Carry a camera ahead of a drone's battery tray, so that it sees forward and down.

- Tray: flat underside, with M3 holes at (±28, 0) and (±28, −97) mm from its centre; the nose is toward −y. Its vents between those holes need air.
- Camera: 0.25 kg with its four gel mounts of 0.6 N/mm each, which sit on a 44 mm square centred at y = −190 and take M3 screws from above.
- Two 2.8 mm leads come down from the body at y = −130 and must pass through without chafing.
- A cargo release below leaves 36 mm of height under the tray.
- Rotors turn at 3,800 rpm in hover and 6,200 at most; the picture must not shake.
- Rain. 300 a year.

Shake decides this part, since the rotors excite it at 63 to 103 Hz. The camera hangs 93 mm beyond the front screws. On its mounts, 2.4 N/mm together, it rings at about 16 Hz, which the rotors pass through at every start but leave far below in flight. The mounts thus part its mass from the boom, which must not ring itself. A flat strip of 1.9 mm sheet, 76 mm wide, would be a spring of only 11 N/mm at the camera, and its 127 mm overhang would ring at about 97 Hz, within the rotors' range.

So both long edges are bent down, to 17 mm below the plate. That raises the stiffness about 130 times and the boom's own frequency about nine times, to about 900 Hz, taking the screws as fixed. The flanges stay within the 36 mm of free height, and their lower corners are rounded.

The boom is 232 mm long, laser cut from 5052-H32, tumbled and anodised black. A 44 × 70 mm window between the tray screws keeps the vents open and saves 15 g. A 9 mm hole at y = −130 takes a grommet for both leads.

The part in build123d (millimetres):

```python
"""Camera boom."""

from functools import cache
from build123d import *

GROMMET_HOLE = 9
SHEET = 1.9
BEND_R = 3
BOOM_W, BOOM_FLANGE, BOOM_SCREWS, BOOM_WINDOW = 76, 14, ((28, 0), (28, -97)), (44, 70)
CAMERA_Y = -190
CAMERA_SCREW = 22
BOOM_GROMMET_Y = -130


def corners(x, y):
    return [(x, y), (-x, y), (-x, -y), (x, -y)]


BOOM_HOLES = [(s * x, y) for x, y in BOOM_SCREWS for s in (1, -1)]
CAMERA_HOLES = [(x, y + CAMERA_Y) for x, y in corners(CAMERA_SCREW, CAMERA_SCREW)]


def bent_down(edge, width, flange, thickness):
    """The bend at y = edge of a plate that lies on z = 0, and the flange that hangs from it."""
    with BuildPart() as side:
        with BuildSketch(Plane.YZ):
            with Locations((edge, -BEND_R)):
                Circle(BEND_R + thickness)
                Circle(BEND_R, mode=Mode.SUBTRACT)
                Rectangle(10, 10, align=Align.MIN, mode=Mode.INTERSECT)
        extrude(amount=width / 2, both=True)
        extrude(Pos(0, edge + BEND_R, -BEND_R) * Rot(90, 0, 0) * flange, amount=thickness, dir=(0, 1, 0))
    return side.part


BOOM_BACK, BOOM_FRONT = BOOM_SCREWS[0][1] + 8, CAMERA_Y - 34
BOOM_L, BOOM_Y = BOOM_BACK - BOOM_FRONT, (BOOM_BACK + BOOM_FRONT) / 2


def boom_plate():
    with BuildSketch() as plate:
        with Locations((0, BOOM_Y)):
            Rectangle(BOOM_W, BOOM_L)
        with Locations(*BOOM_HOLES, *CAMERA_HOLES):
            Circle(1.7, mode=Mode.SUBTRACT)
        with Locations((0, BOOM_GROMMET_Y)):
            Circle(GROMMET_HOLE / 2, mode=Mode.SUBTRACT)
        with Locations((0, BOOM_SCREWS[1][1] / 2)):
            RectangleRounded(*BOOM_WINDOW, 10, mode=Mode.SUBTRACT)
    return plate.sketch


def boom_flange():
    """Hangs from y = 0."""
    with BuildSketch() as flange:
        Rectangle(BOOM_L, BOOM_FLANGE, align=(Align.CENTER, Align.MAX))
        fillet(flange.vertices().group_by(Axis.Y)[0], 8)
    return flange.sketch


@cache
def make_camera_boom():
    side = Pos(0, BOOM_Y) * Rot(0, 0, 90) * bent_down(BOOM_W / 2, BOOM_L, boom_flange(), SHEET)
    with BuildPart() as boom:
        extrude(boom_plate(), amount=SHEET)
        add(side)
        mirror(side, Plane.YZ)
    return boom.part


result = make_camera_boom()
```
